Behind a servo motor's stator, one piece must carry the rear bearing and enclose the encoder. The datum is its front face, which meets a stator housing with an 86 mm bore, M4 threads at (±42.3, ±21) and a 4 mm dowel at (27.5, -43.5), seen from behind. That housing is 99.2 mm across and leaves its corners free for M8 mounting screws at (±40.7, ±40.7). The bearing, 40 mm outside and 12 mm wide, lies from 14.5 to 2.5 mm ahead of the datum and must slide on a spring of 240 N behind it; its radial load is 260 N. The encoder, 36.5 mm across, reaches to 37.3 mm behind the datum and is held by two M3 screws at (±29, 0), 8 mm behind it. A connector 25 mm square sits 18.5 mm behind the datum, at x = -14 and 47.5 mm above the axis, on four M3 screws in a 19.8 mm square; its leads need a 16 mm hole, its gasket seals round the screws too, and soft aluminium washers seal under their heads. A cover with an 81.94 mm spigot and a flat gasket closes the rear with M3 screws at (±42.5, ±28.5). The joints must keep out water jets. Yearly need: 5,000.

Hub, wall, room and bosses in one piece, 5,000 times a year, suit a die casting in A380, with the fits, joint faces, threads and connector's flat machined. The body is 41 mm long, which covers the encoder.

The bearing hub reaches 15.5 mm forward. Its seat is 40.02 mm, so the outer ring can slide, and an O-ring groove in the seat stops that ring from creeping round. The seat's floor takes the spring. A 31 mm hole lets the shaft through.

The front spigot is 85.94 mm across and carries a radial O-ring. The M4 screw heads sink 10 mm into the rear face, out of the cover's way. Cored pockets 27.5 mm deep lighten the corners, and the outside has 0.75° of draft.

CAD program (CadQuery, mm):

```python
"""Rear housing. The origin lies on the axis in the front face; z points to the rear and y up.

Stations (_AT) count from the motor's mounting face, 190.5 ahead of that origin.
"""

import math
import cadquery as cq

FLANGE = 100
BODY, CROWN_R = 99.2, 200  # across the crowned sides
CHANNEL, CHANNEL_R, EDGE_R = 33, 7.5, 2  # corner channels clear the M8 mounting screws
REAR_AT = 190.5
GASKET_AT = 231.5
REAR_LENGTH = GASKET_AT - REAR_AT
STOCK = 0.5
ROOM_DRAFT = 1.5
CORE_DRAFT = 3
CAST_R = 1.5
POCKET_R = 2
SPIGOT, SPIGOT_PLAY, LEAD_IN = 5.5, 0.06, 0.5
GROOVE_FROM = 1.2
GROOVE_W = 2
GROOVE_DEPTH = 1.15
REAR_SEAT_D = 86
DOWEL_HOLE = 4.2
DOWEL_ROOM = 7.5
REAR_DOWEL = (27.5, -43.5)
PITCH = {3: 0.5, 4: 0.7, 6: 1}
CLEARANCE = {3: 3.4, 4: 4.5}
COUNTERBORE_D = 7.5
REAR_BEARING = (17, 40, 12, 24.4)
REAR_BEARING_AT = 176
BEARING_PLAY = 0.02
CREEP_RING_AT = REAR_BEARING_AT + REAR_BEARING[2] / 2  # an O-ring keeps the sliding outer ring from turning in its warm seat
REAR_DRAFT = 0.75
DIE_LINE_AT, DIE_STEP = 215, 0.2  # a fine step runs round the casting
WALL_FROM, WALL_TO, WALL_HOLE = 1, 5, 31  # bearing wall
REAR_HUB_D, REAR_HUB, SPIGOT_BORE = 48, 15.5, 79
REAR_SCREW = (42.3, 21)
REAR_SINK = 10
REAR_POCKET, REAR_POCKET_DEPTH = [(44.5, 15.5), (43.3, 28.5), (37, 28.5)], 28
ROOM_D, ROOM, ROOM_R = 85, (56, 85, 5), 3
BOSS_D, BOSS, SUPPORT_R = 8, 3, 29
COVER_SCREW = (42.5, 28.5)
COVER_SEAT_D = 82
COVER_THREAD = 8
COVER_SEAT_DEPTH = SPIGOT + LEAD_IN
PAD, PAD_W, PAD_R, LEAD_WAY = 47.5, 27, 5, 13
SIGNAL_AT = 209
CONNECTOR_OFFSET = 14
BASE_SCREWS = 19.8
BASE_THREAD = 7.5
LEAD_WAY_D = 16
GROMMET_D = 18
GROMMET_T = 1.5


def lean(height, angle):
    return height * math.tan(math.radians(angle))


def four(x, y):
    return [(x, y), (-x, y), (-x, -y), (x, -y)]


REAR_SCREWS, COVER_SCREWS, BASE_HOLES = four(*REAR_SCREW), four(*COVER_SCREW), four(BASE_SCREWS / 2, BASE_SCREWS / 2)
SUPPORT_SCREWS = [(SUPPORT_R, 0), (-SUPPORT_R, 0)]


def level(z):
    return cq.Workplane("XY", origin=(0, 0, z))


def facing_front(z):
    return cq.Workplane(cq.Plane((0, 0, z), (1, 0, 0), (0, 0, -1)))


def on_top(x, height, z):
    return cq.Workplane(cq.Plane((x, height, z), (1, 0, 0), (0, 1, 0)))


def revolved(*points):
    """A half section of (radius, z) points, revolved about the axis."""
    return cq.Workplane("XZ").polyline(points).close().revolve(360, (0, 0, 0), (0, 1, 0))


def drilled_depth(size, thread):
    return thread + 3 * PITCH[size]


def tap_holes(part, plane, spots, size, thread):
    """Threads that run down from the plane, drilled three pitches deeper: blind for the cover, through the wall into the encoder's room for the connector."""
    return part.copyWorkplane(plane).pushPoints(spots).cboreHole(size - PITCH[size], size, thread, drilled_depth(size, thread))


def holes(part, plane, spots, d, depth):
    return part.copyWorkplane(plane).pushPoints(spots).circle(d / 2).cutBlind(-depth)


def all_round(quarter):
    """Mirrors the arcs of the first quarter into the other three."""
    back = quarter[::-1]
    arcs = [*quarter, *[(-x, y, r) for x, y, r in back], *[(-x, -y, r) for x, y, r in quarter], *[(x, -y, r) for x, y, r in back]]
    return [arc for arc, previous in zip(arcs, arcs[-1:] + arcs[:-1]) if arc != previous]


def body_outline():
    """The body's section: four crowned sides and four corner channels, as (x, y, radius) arcs; hollow arcs have a negative radius."""
    centre, channel = BODY / 2 - CROWN_R, CHANNEL + CHANNEL_R
    near = CHANNEL - EDGE_R
    far = centre + math.sqrt((CROWN_R - EDGE_R)**2 - near**2)
    return all_round([(centre, 0, CROWN_R), (far, near, EDGE_R), (channel, channel, -CHANNEL_R), (near, far, EDGE_R), (0, centre, CROWN_R)])


def room_outline():
    """The encoder's room: round at the sides, square above and below, with a rib at each screw to centre the cover."""
    radius, rib = ROOM_D / 2, BOSS_D / 2
    inner, outer = radius - ROOM_R, radius + ROOM_R
    angle = math.atan2(REAR_SCREW[1], REAR_SCREW[0])
    swing = math.acos((inner**2 + radius**2 - (rib + ROOM_R)**2) / (2 * inner * radius))
    side = ROOM[0] / 2 + ROOM_R
    return all_round([
        (0, 0, radius),
        (inner * math.cos(angle - swing), inner * math.sin(angle - swing), ROOM_R),
        (radius * math.cos(angle), radius * math.sin(angle), -rib),
        (inner * math.cos(angle + swing), inner * math.sin(angle + swing), ROOM_R),
        (0, 0, radius),
        (side, math.sqrt(outer**2 - side**2), -ROOM_R),
        (ROOM[0] / 2 - ROOM[2], ROOM[1] / 2 - ROOM[2], ROOM[2]),
    ])


def outline_wire(arcs, outset, z):
    """Joins counterclockwise arcs, by tangent lines where they do not touch, and sets the outline off by outset."""
    following = arcs[1:] + arcs[:1]
    normals = []  # outward, where each arc ends
    for (x0, y0, r0), (x1, y1, r1) in zip(arcs, following):
        step = cq.Vector(x1 - x0, y1 - y0, 0)
        along = (r0 - r1) / step.Length
        across = math.sqrt(abs(round(1 - along**2, 12)))
        way = step.normalized()
        normals.append(way * along + cq.Vector(way.y, -way.x, 0) * across)
    edges = []
    for i, (x, y, r) in enumerate(arcs):
        first, last = normals[i - 1], normals[i]
        start, middle, end = [cq.Vector(x, y, z) + n * (r + outset) for n in (first, (first + last).normalized(), last)]
        edges.append(cq.Edge.makeThreePointArc(start, middle, end))
        next_x, next_y, next_r = following[i]
        next_start = cq.Vector(next_x, next_y, z) + last * (next_r + outset)
        if (next_start - end).Length > 0.001:
            edges.append(cq.Edge.makeLine(end, next_start))
    return cq.Wire.assembleEdges(edges)


def drafted(arcs, z, height, angle, outset=0):
    """A prism that stands at z and narrows by its draft toward z + height."""
    root = outline_wire(arcs, outset, z)
    tip = outline_wire(arcs, outset - lean(abs(height), angle), z + height)
    return cq.Workplane(obj=cq.Solid.makeLoft([root, tip], True))


def spigot_cut(seat_d, face, way):
    """What the lathe takes round a spigot that stands from the face at z along way: its seat, O-ring groove and lead-in."""
    r, root, far = (seat_d - SPIGOT_PLAY) / 2, seat_d / 2 - GROOVE_DEPTH, FLANGE
    groove = [(r, GROOVE_FROM), (root, GROOVE_FROM), (root, GROOVE_FROM + GROOVE_W), (r, GROOVE_FROM + GROOVE_W)]
    outline = [(far, 0), (r, 0), *groove, (r, SPIGOT - LEAD_IN), (r - LEAD_IN, SPIGOT), (seat_d / 2 - 6, SPIGOT), (seat_d / 2 - 6, SPIGOT + 1), (far, SPIGOT + 1)]
    return revolved(*[(x, face + way * z) for x, z in outline])


def seat_cut(d, face, way, depth):
    """A bored seat with a lead-in, from the face at z along way."""
    outline = [(0, -1), (d / 2 + LEAD_IN, -1), (d / 2 + LEAD_IN, 0), (d / 2, 2 * LEAD_IN), (d / 2, depth), (0, depth)]
    return revolved(*[(x, face + way * z) for x, z in outline])


def connector_pad(part, x, z):
    """The milled flat for a connector's base, with the way for its leads, the grommet's seat and four M3 threads."""
    top = on_top(x, PAD, z)
    flat = (
        on_top(x, PAD, z)
        .center(math.copysign(PAD_R, x), 0)  # it runs out of the crown on the outer side
        .rect(PAD_W + 2 * PAD_R, PAD_W)
        .extrude(FLANGE / 2 - PAD)
        .edges("|Y")
        .fillet(PAD_R)
    )
    part = part.cut(flat)
    part = holes(part, top, [(0, 0)], LEAD_WAY_D, LEAD_WAY)
    part = holes(part, top, [(0, 0)], GROMMET_D, GROMMET_T)
    return tap_holes(part, top, BASE_HOLES, 3, BASE_THREAD)


def rear_cores():
    """Four three-cornered cores that stand round the spigot, one in each quarter."""
    core = drafted([(x, y, POCKET_R) for x, y in REAR_POCKET], -STOCK, REAR_POCKET_DEPTH, ROOM_DRAFT)
    core = core.faces(">Z").edges().fillet(0.8)
    return core.mirror("XZ", union=True).mirror("YZ", union=True)


def rear_casting():
    tip, end, seat = -SPIGOT - STOCK, REAR_LENGTH + STOCK, REAR_BEARING[1] / 2 - STOCK
    hub = -REAR_HUB - STOCK
    casting = (
        drafted(body_outline(), -STOCK, REAR_LENGTH + 2 * STOCK, REAR_DRAFT)
        .union(drafted(body_outline(), -STOCK, DIE_LINE_AT - REAR_AT + STOCK, REAR_DRAFT, DIE_STEP))
        .union(facing_front(-STOCK).circle(REAR_SEAT_D / 2 + STOCK + 0.2).extrude(SPIGOT, taper=CORE_DRAFT))
        .union(facing_front(tip).circle(REAR_HUB_D / 2 + 1).extrude(tip - hub))
    )
    # Front: the trough round the bearing hub, and the hub's cored bore
    trough = revolved((SPIGOT_BORE / 2 + lean(WALL_FROM - hub, CORE_DRAFT), hub), (SPIGOT_BORE / 2, WALL_FROM),
                      (REAR_HUB_D / 2 + lean(WALL_FROM - hub, 2), WALL_FROM), (REAR_HUB_D / 2, hub))
    casting = casting.cut(trough.faces(">Z").edges().fillet(CAST_R))
    casting = casting.cut(revolved((0, hub), (seat, hub), (seat - lean(REAR_HUB, ROOM_DRAFT), -STOCK), (WALL_HOLE / 2 - STOCK, -STOCK),
                                   (WALL_HOLE / 2 - STOCK - 0.3, WALL_TO), (0, WALL_TO)))
    casting = casting.cut(rear_cores())
    # Rear: the encoder's room and cored counterbores
    room = drafted(room_outline(), end, WALL_TO - end, ROOM_DRAFT)
    casting = casting.cut(room.faces("<Z").edges().fillet(CAST_R))
    casting = casting.cut(facing_front(end).pushPoints(REAR_SCREWS).circle((COUNTERBORE_D - STOCK) / 2).extrude(REAR_SINK, taper=ROOM_DRAFT))
    return casting.union(level(WALL_TO).pushPoints(SUPPORT_SCREWS).circle(BOSS_D / 2 + STOCK).extrude(BOSS + STOCK, taper=5))


seat = (REAR_BEARING[1] + BEARING_PLAY) / 2
housing = rear_casting()
# Spigot and sliding seat of the rear bearing
housing = housing.cut(spigot_cut(REAR_SEAT_D, 0, -1))
housing = housing.cut(revolved((0, -REAR_HUB - 1), (REAR_HUB_D / 2 + 2, -REAR_HUB - 1), (REAR_HUB_D / 2 + 2, -REAR_HUB), (seat + LEAD_IN, -REAR_HUB),
                               (seat, 2 * LEAD_IN - REAR_HUB), (seat, 0), (WALL_HOLE / 2, 0), (WALL_HOLE / 2, WALL_TO), (0, WALL_TO)))
housing = holes(housing, level(CREEP_RING_AT - REAR_AT + GROOVE_W / 2), [(0, 0)], REAR_BEARING[1] + 2 * GROOVE_DEPTH, GROOVE_W)
housing = holes(housing, level(DOWEL_ROOM), [REAR_DOWEL], DOWEL_HOLE, DOWEL_ROOM)
# Rear face and the cover's seat
housing = holes(housing, level(REAR_LENGTH + 1), [(0, 0)], 2 * FLANGE, 1)
housing = housing.cut(seat_cut(COVER_SEAT_D, REAR_LENGTH, -1, COVER_SEAT_DEPTH))
housing = (
    housing.copyWorkplane(level(REAR_LENGTH))
    .pushPoints(REAR_SCREWS)
    .cboreHole(CLEARANCE[4], COUNTERBORE_D, REAR_SINK, REAR_LENGTH)
)
housing = tap_holes(housing, level(REAR_LENGTH), COVER_SCREWS, 3, COVER_THREAD)
# Faced and tapped bosses for the torque support
housing = holes(housing, level(WALL_TO + BOSS + 1), SUPPORT_SCREWS, BOSS_D + 2, 1)
housing = holes(housing, level(WALL_TO + BOSS), SUPPORT_SCREWS, 3, WALL_TO + BOSS - WALL_FROM)
housing = connector_pad(housing, -CONNECTOR_OFFSET, SIGNAL_AT - REAR_AT)

result = housing
```
